Tall bottles of up to 350 mm don't fit under the ceiling of a delivery robot's bay, whose underside is 323 mm above the shelf, so a hood has to close an opening in that ceiling and give them headroom. The opening is 141 mm square with 12 mm corners in a 3 mm deck; from its centre on the deck's top face, M4 studs stand at x ±78, the next deck is 51 mm above, and the room for a second hood begins at y 77. Bottles knock against it from below; 1,200 a year.

The hood must be smooth inside and nearly as high as the gap allows. I mould it in ABS, 2 mm thick, which takes knocks from bottles.

It stands 49 mm high, 2 mm under the next deck. Inside, the top is 47 mm over the deck, so a bottle has 323 + 3 + 47 = 373 mm. The room is 140 mm square at its mouth, to match the opening, and narrows by 2° a side so that the core draws out. The top edges are rounded, 3 mm inside and 5 mm outside, which keeps the wall even.

A flange 8 mm wider than the room lies on the deck all round. At 148 mm across it leaves the second hood its place. Only two ears, fore and aft, reach out to the studs.

CAD program (CadQuery, mm):

```python
"""Ceiling dome."""

import math
import cadquery as cq

DOME = (140, 140, 12)
DOME_H = 49
DOME_T = 2
DOME_STUDS = [(-78, 0), (78, 0)]


def tan(degrees):
    return math.tan(math.radians(degrees))


def rounded_slot(size, grow=0.0):
    length, width, radius = size
    return cq.Sketch().rect(length + 2 * grow, width + 2 * grow).vertices().fillet(radius + grow)


def dome_body(wall):
    """The room in a dome, or with a wall its outside."""
    top = DOME_H - DOME_T + wall
    foot = rounded_slot(DOME, wall)
    crown = rounded_slot(DOME, wall - top * tan(2)).moved(cq.Location(cq.Vector(0, 0, top)))
    body = cq.Workplane("XY").placeSketch(foot, crown).loft(ruled=True)
    return body.faces(">Z").edges().fillet(3 + wall)


flange = cq.Workplane("XY").placeSketch(rounded_slot(DOME, 4)).extrude(DOME_T)
ears = cq.Workplane("XY").slot2D(2 * DOME_STUDS[1][0] + 11, 11).extrude(DOME_T)
holes = cq.Workplane("XY").pushPoints(DOME_STUDS).circle(4.5 / 2).extrude(DOME_T)

result = (
    flange.union(ears)
    .union(dome_body(DOME_T))
    .cut(dome_body(0))
    .cut(holes)
)
```
